The upper body of a waiter robot bolts to the top of its lower frame, and this part is the seat between them; 300 are needed a year. Take the body's vertical axis as datum, with y pointing back. Four 20 mm square steel posts end under the part at x = ±78 and y = -52 and 25. On top stands a steel foot of 124 x 94 mm, held by M8 bolts at x = ±30 and y = ±34 that are tightened from above, where nobody can reach the underside. A lead in a 20 mm grommet passes the middle, and a bundle in a 70 x 26 mm grommet passes at y = 78. A shell of 226 mm inside diameter is lowered over the part. The joint carries about 85 N m fore and aft, indoors.

The shell must pass, so the plate is a disc of 222 mm with 2 mm free all round. The posts' rounded outer corners reach a radius of about 106.5 mm, which leaves 4.5 mm for the weld.

The moment pulls 85 N m / 68 mm = 1.25 kN on a pair of bolts. Where the foot presses, it reaches to x = 62 and the posts begin at x = 68, so little plate is left free to bend between them. Where the bolts pull, each lifts the plate with 0.625 kN at 38 mm from its post, which makes 23.8 N m. The strip between the round hole and the slot is 55 mm wide, less 10.5 mm for the nut's hole, so its section modulus is 44.5 x 4.76² / 6 = 168 mm³ and the stress 141 MPa. S235 yields at 235 MPa, so 4.76 mm is enough. This steel welds to the posts without special care.

The outline, the round hole and the slots are laser-cut. Four 10.5 mm holes are drilled to size, because they centre the collars of M8 weld nuts underneath; the bolts then need no spanner below. The rear slot takes the bundle, and an equal slot lies in front. The plate is coated with its frame after welding.

CAD program (CadQuery, mm):

```python
"""Waist plate."""

import cadquery as cq

WALL = 3
WAIST_R = 116
WAIST_PLAY = 2
PLATE_T = 4.76
WAIST_PLATE_R = WAIST_R - WALL - WAIST_PLAY
WAIST_BOLTS, LOOM_SLOT, LOOM_SLOT_Y = (60, 68), (70, 26), 78
WELD_NUT_HOLE = 10.5
GROMMET_D = 20

result = (
    cq.Workplane("XY")
    .circle(WAIST_PLATE_R)
    .circle(GROMMET_D / 2)
    .rarray(1, 2 * LOOM_SLOT_Y, 1, 2)
    .slot2D(*LOOM_SLOT)
    .extrude(PLATE_T)
    .faces(">Z")
    .workplane(origin=(0, 0, PLATE_T))
    .rarray(*WAIST_BOLTS, 2, 2)
    .hole(WELD_NUT_HOLE)
)
```
